The lower column of a camera crane is a hollow welded box between two aluminium flanges. Two identical walls, one on each side of the column's centre plane, close it. You are designing that wall.

The flanges' facing sides are 260 mm apart. Each flange is 290 mm square with a 160 mm hole in the middle. Four M16 bolts stand at 120 mm from both centre lines, with 30 mm washers that need room for a spanner.

The column carries 3.5 kN of weight. It must also resist 1.7 kN m from any direction, the moment at which the dolly tips. Keep it light and stiff. It is used dry, indoors and out. We need 40 walls a year.

Moment from any direction calls for a wide, nearly round tube. A square one 244 mm wide would put its corners right on the bolts. A hexagon of 244 mm across flats passes 42 mm from the bolts' centres, so washers and spanner fit.

Half a hexagon needs only three 60° folds, and the two seams fall in the middle of flat faces, where they are easy to weld. Rolling a round shell would give no such flats.

The wall is laser-cut 3 mm sheet in 5052-H32, which takes the 5 mm inside bend radius without cracking and welds well. It is 260 mm high, so it fits straight between the flanges.

The closed hexagon has a section modulus of about 144,000 mm³, so 1.7 kN m gives 12 MPa. The width does the work, and thicker sheet would only add mass.

The part in FreeCAD (millimetres):

```python
"""Base shell."""

import math
import FreeCAD as App
import Part
from FreeCAD import Vector

SHELL_T, SHELL_R = 3, 5
BASE_FLATS, BASE_H = 244, 260


def hexagon(flats, height, radius):
    corner = flats / 2 / math.cos(math.radians(30))
    angles = [math.radians(30 + 60 * i) for i in range(6)]
    points = [Vector(corner * math.cos(a), corner * math.sin(a), 0) for a in angles]
    part = Part.Face(Part.makePolygon(points + points[:1])).extrude(Vector(0, 0, height))
    return part.makeFillet(radius, [edge for edge in part.Edges if edge.Length > 0.9 * height])


walls = 2 * SHELL_T
outside = hexagon(BASE_FLATS, BASE_H, SHELL_R + SHELL_T)
inside = hexagon(BASE_FLATS - walls, BASE_H, SHELL_R)
part = outside.cut(inside)

# Saws off all that lies beyond the XZ plane, on the -Y side
beyond = Part.makeBox(2 * BASE_FLATS, BASE_FLATS, BASE_H + 2, Vector(-BASE_FLATS, -BASE_FLATS, -1))

result = part.cut(beyond)
Part.show(result)
```
